One person must be able to open this service door of a powder feed centre and lift it off its hinges, so it should weigh no more than 15 kg. It fills an opening 1,140 mm wide and 914 mm high, flush with the frame. Two lift-off hinges sit over the front gap, 141 and 801 mm above the opening's lower edge, with flags reaching 17 mm onto the door's face. A flush latch is centred 79 mm from the opening's rear edge, at the door's mid-height. Its body is 26 × 84 mm, with M4 threads 51 mm above and below its centre, and its tongue turns in a plane 21 mm behind the door's face. A fixed stop meets the door 20 mm behind that face. Behind it, a 230 V breaker, a power supply and a PLC stand on an open rail. The surroundings are dusty. 200 a year.

Weight sets the sheet thickness. At 1.5 mm the face weighs 1,136 × 909 × 1.5 × 7.85 / 1,000,000 = 12.2 kg, and about 13 kg with its edges. At 2 mm it would be over 17 kg, above the limit.

Such a thin, large sheet needs stiff edges, so all four are folded inward by 20 mm. That depth also works with the neighbours: the lip lands on the stop, and the latch's tongue passes 1 mm behind it.

The door is 1,136 mm wide, with 2 mm of gap on each side, and 909 mm high, with 5 mm to share above and below. The latch's cut-out is 26.6 × 84.6 mm, 0.3 mm larger all round than its body, with two 4.5 mm holes for its screws.

The door doesn't keep dust out: the gaps of 2 to 3 mm round it are open, and the frame has no face behind the lip for a seal. So all live parts behind it need dust-tight cases, which are asked of the designer of the electrics: an earthed steel case, IP65, 300 mm long, 200 mm high and 120 mm deep, round the rail and its devices, and IP65 boxes of 80 × 80 × 80 mm over the contacts of the switches in the frame's front. Their cables enter through glands of the same rating. The rail's case ends 103 mm behind the door's face, clear of lip and tongue, so the door stays as it is. Some 10 W of heat, shed by 0.18 m² of steel at 5.5 W/m²K, warm that case by about 10 / (0.18 × 5.5) = 10 K, and it needs no fan. Until the case and the boxes are fitted, the feed centre must not be put to work.

DC01 folds cleanly. Laser and press brake make the door without tools of its own. The hinges are welded on, and it is powder coated afterwards, with their pins and sockets masked: paint would jam them, and cut the door off from earth.

CAD program (CadQuery, mm):

```python
"""Upper side door. The origin is the middle of its outer face; x points to the rear, y down and z into the feed centre."""

import cadquery as cq

CLEAR = {3: 3.4, 4: 4.5, 5: 5.5, 6: 6.6, 8: 9, 10: 11, 12: 13.5, 16: 17.5}
UNIT_T, DOOR_LIP = 2, 20
LATCH_BODY = (26, 84)
LATCH_SCREWS = [(0, -51), (0, 51)]
LATCH_REACH = 79
FEED_D = 1200
FEED_H = 2080
FEED_FLOOR = 85
FEED_RETURN = 30
FEED_SEAM = 1165
FEED_TOP = FEED_H - UNIT_T
SIDE_DOORS = {"Lower side door": (FEED_FLOOR + 4, FEED_SEAM - 1), "Upper side door": (FEED_SEAM + 1, FEED_TOP - 3)}
SIDE_DOOR_W, SIDE_DOOR_T = FEED_D - 2 * FEED_RETURN - 4, 1.5


def bent(plane, span, length, t, depth):
    """A sheet with both edges folded up, inside radius t, its section drawn on the plane."""
    a = span / 2
    return (
        cq.Workplane(plane)
        .moveTo(-a, depth)
        .lineTo(-a, 2 * t)
        .tangentArcPoint((-a + 2 * t, 0), relative=False)
        .lineTo(a - 2 * t, 0)
        .tangentArcPoint((a, 2 * t), relative=False)
        .lineTo(a, depth)
        .lineTo(a - t, depth)
        .lineTo(a - t, 2 * t)
        .tangentArcPoint((a - 2 * t, t), relative=False)
        .lineTo(-a + 2 * t, t)
        .tangentArcPoint((-a + t, 2 * t), relative=False)
        .lineTo(-a + t, depth)
        .close()
        .extrude(length / 2, both=True)
    )


def tray(w, h, t, depth):
    """A sheet whose outer face lies on z = 0, with flanges folded up at its four edges."""
    sheet = bent("XZ", w, h - 4 * t, t, depth).union(bent("YZ", h, w - 4 * t, t, depth))
    # the flanges meet corner to corner
    flanges = cq.Workplane("XY", origin=(0, 0, 2 * t))
    sides = flanges.pushPoints([(-(w - t) / 2, 0), ((w - t) / 2, 0)]).rect(t, h - 2 * (t + 0.2)).extrude(depth - 2 * t)
    ends = flanges.pushPoints([(0, -(h - t) / 2), (0, (h - t) / 2)]).rect(w - 2 * (t + 0.2), t).extrude(depth - 2 * t)
    return sheet.union(sides).union(ends)


def door(w, h, t=UNIT_T):
    """A door with its outer face on z = 0, and the cut-out for its latch near the +x edge."""
    latch = cq.Workplane("XY", origin=(w / 2 + 2 - LATCH_REACH, 0, 0))
    body = latch.rect(LATCH_BODY[0] + 0.6, LATCH_BODY[1] + 0.6).extrude(t).edges("|Z").fillet(2)
    screws = latch.pushPoints(LATCH_SCREWS).circle(CLEAR[4] / 2).extrude(t)
    return tray(w, h, t, DOOR_LIP).cut(body).cut(screws)


name = "Upper side door"
w = SIDE_DOOR_W

result = door(w, SIDE_DOORS[name][1] - SIDE_DOORS[name][0], SIDE_DOOR_T)
```
